- Hollow motor shaft of a robot joint. It drives the gear and carries motor, brake and encoder.
- Distances run from its gear end, 0.
- 0 to 3: the gear's wave generator, with a 55 mm seat and four M4 screws on a 43 mm circle
- 4 to 9: a rubber seal lip, 55 mm
- 11 to 20: ball bearing, bore 55, which takes the gear's thrust both ways
- 30.5 to 62.5: the motor's rotor, bore 55
- 66.5 to 73.5: ball bearing, bore 45
- 87.5 to 107: hubs of brake and code ring, bore 44, with M3 set screws at 98.5 and 104.5
- Inside, a 33 mm tube turns slowly and must not touch.
- 14 N m peak, 2,130 rev/min, grease at the gear end; 600 a year.

The fits leave little freedom: a bore over 33 mm, and seats of 55, 45 and 44 mm. I make the bore 35 mm, which leaves 1 mm round the tube. The wall under the two hubs is then 4.5 mm, and 3.5 mm at the set screws' spots. Torque barely loads it.

Thrust goes both ways, so the front bearing sits between a 58.4 mm shoulder and a snap ring in a 1.6 mm groove. The rotor stops against the other side of that shoulder.

The seal's lip rubs at 6 m/s, which would wear a groove in soft steel. C45 can be hardened just there. The shaft is turned from hollow bar, and its seats are ground afterwards.

The M4 threads are 10 mm deep, in the 10 mm wall at the gear end. Shallow spots under the set screws keep their burrs off the 44 mm seat.

The part in build123d (millimetres):

```python
"""Large rotor shaft. Its gear end, the brief's 0, lies at z = 54, and z runs toward the brake."""

import math
from types import SimpleNamespace as Sizes
from build123d import *

PITCH = {2.5: 0.45, 3: 0.5, 4: 0.7, 5: 0.8, 6: 1, 8: 1.25, 10: 1.5, 12: 1.75}
LEAD = 0.5  # lead-in chamfer
TIGHT, SLIP = 0.01, 0.02  # a bearing on its shaft (k5), and in its seat (H7)
HUB_ANGLES = (120, 240)
BRAKE = 18
HUB = 6
POST_HIGH = 35
SHIELD = 6
CARRIER = 4
BOARD_STAND = 4
SHAFT_SEAL = 5
CAM_WEB = 3.5
READER_SEAT = 1
SNAP_RING, SNAP_GROOVE, SNAP_LAND = (1.5, 2.3), 1.6, 2  # a snap ring's thickness and breadth, its groove's width, and the wall behind the groove
TUBE_NUT = 4
BUSH_WALL = 1


def joint_size(**sizes):
    """One size of joint, with the heights of what is stacked inside it"""
    j = Sizes(**sizes)
    j.web_z = j.out_z - j.web
    j.gear_top = j.out_z + j.gear_long
    if j.hat:  # the motor comes in ahead of the gear, and lies between it and the ledge
        j.spline_z, j.race_z, j.cam_z = j.out_z, j.out_z + j.spline[1], j.out_z + 2
        j.flange_z, j.flange, j.seat = j.gear_top, j.gear - 0.3, j.gear_top + j.case_flange
        j.ledge_top, j.widest, j.centring = j.seat + j.ledge, j.gear, j.race
    else:  # gear and motor are screwed to the ledge's two faces
        j.spline_z, j.race_z, j.cam_z = j.gear_top - j.spline[1], j.seal[2] + 1, j.gear_top - 1 - j.cam
        j.flange_z, j.seat = j.gear_top + j.ledge, j.gear_top
        j.ledge_top, j.widest, j.centring = j.flange_z + 2, j.bearing[1], j.ledge_bore
    j.race_top = j.race_z + j.bearing[2]
    j.cam_top = j.cam_z + j.cam
    j.recess_z = j.cam_z + j.bore_seal[2] + 0.5 + j.cam_screw[0]
    j.shaft_z = j.recess_z + CAM_WEB
    j.pilot_z = j.flange_z - j.pilot
    j.front_z = j.gear_top + j.front_lift
    j.nose_z = j.front_z - SHAFT_SEAL - 2
    j.wall_z = j.front_z + j.front[2]
    j.floor_z = j.wall_z + SNAP_RING[0] + SNAP_LAND
    j.stack_z = j.floor_z + 1 + j.winding
    j.stack_top = j.stack_z + j.stack
    j.slot_z, j.bush = j.stack_top + 0.5, j.lead + 0.4 + 2 * BUSH_WALL
    j.lead_z = j.slot_z + j.bush / 2
    j.case_top = j.stack_top + j.winding + 3
    j.rear_z = j.case_top - 5
    j.shield_top = j.case_top + SHIELD
    j.brake_top = j.shield_top + BRAKE
    j.carrier_z = j.shield_top + POST_HIGH
    j.ring_z = j.brake_top + 2 * HUB
    j.shaft_top = j.ring_z - 0.5
    j.tube_z, j.track_top, j.tube_top = j.web_z - TUBE_NUT, j.recess_z, j.carrier_z + READER_SEAT + j.steady[2]
    j.board_z = j.carrier_z + CARRIER + BOARD_STAND
    j.post_pcd = (j.case + j.stator) / 2
    j.brake_pcd = j.brake - 8
    j.reader = j.rear[0] + 32
    j.inset = j.cap_screw + 2.5
    j.dowel_seat = j.dowel[0] - 0.01  # P7
    j.dowel_deep = 1.3 * j.dowel[0]
    return j


LARGE_BOARD = Sizes(d=126, tab=None, pad=(-40, -22, 22), bore=26, pcd=102, pole=3.6, tube_x=2, tube_data=(-4, 0), plus=(30, 7), minus=(36, -7.5), fused=(41, 23.5), motor_x=-46, phase=14, plug_r=47,
                    inner_data=(33.5, -22.5), outer_data=(42, -22.5), tool=None)
LARGE = joint_size(
    name="Large", barrel=180, long=210, step=24, egg=(182, 20), rim=165, wall=5, blend=8, edge=14, grooves=7, dish=136, cap_screw=4,
    branch=176, branch_z=90, branch_x=107, socket=156, socket_deep=16, spigot_bore=128, seam=(6, 20, 20), dowel=(6, 14), mark=180, key=180,
    hat=False, gear=155, gear_long=57, spline=(155, 19), cup=114, cup_room=119, boss=(36, 72, 4.5), cam=16, cam_screw=(4, 12), ring=(8, 35, 16), ring_pcd=140, out=(12, 20, 8), out_pcd=54,
    bearing=(130, 160, 15), race=144, roller=4, seal=(138, 152, 7), retainer=170, nut=(142, 7), out_z=1, web=18,
    case=126, case_flange=6, pilot=7, flange=146, flange_screw=(5, 16, 8), flange_pcd=137, ledge=17, ledge_bore=124, front_lift=7, stator=115, air_gap=82, stack=32, winding=6,
    front=(55, 72, 9), rear=(45, 58, 7), steady=(30, 37, 4), snap=(53.8, 73.2), shaft_bore=35, shaft_pcd=43, bore_seal=(32, 52, 5), tube=(33, 26), nut_flats=36,
    brake=90, board=LARGE_BOARD, wire=6.5, lead=4, lead_slot=15, lane=72)
DOWN = (Align.CENTER, Align.CENTER, Align.MAX)
FLIP = Rot(180, 0, 0)


def polar(r, angle):
    return r * math.cos(math.radians(angle)), r * math.sin(math.radians(angle))


def at_angles(pcd, angles, z=0):
    return [Pos(*polar(pcd / 2, a), z) for a in angles]


def ring_of(pcd, count, z=0):
    """Places on a circle, half a pitch off the x axis."""
    return at_angles(pcd, [(k + 0.5) * 360 / count for k in range(count)], z)


def radial(r, z, angles):
    """Places on a cylinder that look outward."""
    return [Rot(0, 0, a) * Pos(r, 0, z) * Rot(0, 90, 0) for a in angles]


def broken(points):
    """An outline whose corners with a third number are chamfered by that much."""
    out = []
    for before, here, after in zip(points[-1:] + points, points, points[1:] + points[:1]):
        if len(here) == 2:
            out.append(here)
            continue
        for other in (before, after):
            far = math.dist(here[:2], other[:2])
            out.append(tuple(h + (o - h) * here[2] / far for h, o in zip(here[:2], other[:2])))
    return out


def outline(points, plane=Plane.XY):
    points = broken(list(points))
    area = sum(a[0] * b[1] - a[1] * b[0] for a, b in zip(points, points[1:] + points[:1]))
    with BuildSketch(plane) as sketch:
        Polygon(*(points if area > 0 else points[::-1]), align=None)
    return sketch.sketch


def spin(points, mode=Mode.ADD, at=Pos()):
    """Revolves a half section of (radius, height) about z."""
    revolve(outline(points, Plane(at * Plane.XZ.location)), Axis.Z.located(at), mode=mode)


def sleeve(inner, outer, z0, z1, edge=0):
    c = (edge,) if edge else ()
    return [(inner / 2, z0, *c), (outer / 2, z0, *c), (outer / 2, z1, *c), (inner / 2, z1, *c)]


def bore(places, d, deep):
    with Locations(*places):
        Cylinder(d / 2, deep, align=DOWN, mode=Mode.SUBTRACT)


def tap(places, size, deep):
    """A blind thread, with the tap drill's run-on under it."""
    bore(places, size, deep)
    bore(places, size - PITCH[size], deep + 2 * PITCH[size])


def shaft_groove(j):
    """From and to; its snap ring holds the front bearing's inner ring on the shaft's shoulder."""
    low = j.front_z - SNAP_RING[0] - SLIP
    return low, low + SNAP_GROOVE


def rotor_shaft_section(j):
    front, rear, hole = j.front[0] / 2, j.rear[0] / 2, j.shaft_bore / 2
    return broken([
        (hole, j.shaft_z, LEAD), (front + TIGHT / 2, j.shaft_z, LEAD), (front + TIGHT / 2, j.wall_z), (front + 1.7, j.wall_z), (front + 1.7, j.stack_z),
        (front, j.stack_z), (front, j.stack_top + 1, LEAD), (rear + 1.7, j.stack_top + 1), (rear + 1.7, j.rear_z), (rear + TIGHT / 2, j.rear_z),
        (rear + TIGHT / 2, j.shield_top - 1), (rear - 0.5, j.shield_top), (rear - 0.5, j.shaft_top, LEAD), (hole, j.shaft_top, LEAD)])


def hub_screws(j, r):
    """Of the brake's hub, and of the motor's code ring on top of it."""
    return [at for k in (0.5, 1.5) for at in radial(r, j.brake_top + k * HUB, HUB_ANGLES)]


j = LARGE

with BuildPart() as part:
    spin(rotor_shaft_section(j))
    spin(sleeve(j.snap[0], j.front[1], *shaft_groove(j)), Mode.SUBTRACT)
    tap([at * FLIP for at in ring_of(j.shaft_pcd, 4, j.shaft_z)], j.cam_screw[0], j.cam_screw[1] - CAM_WEB + 1.5)
    bore(hub_screws(j, j.rear[0] / 2), 3.1, 1.5)  # spots for the set screws

result = part.part
```
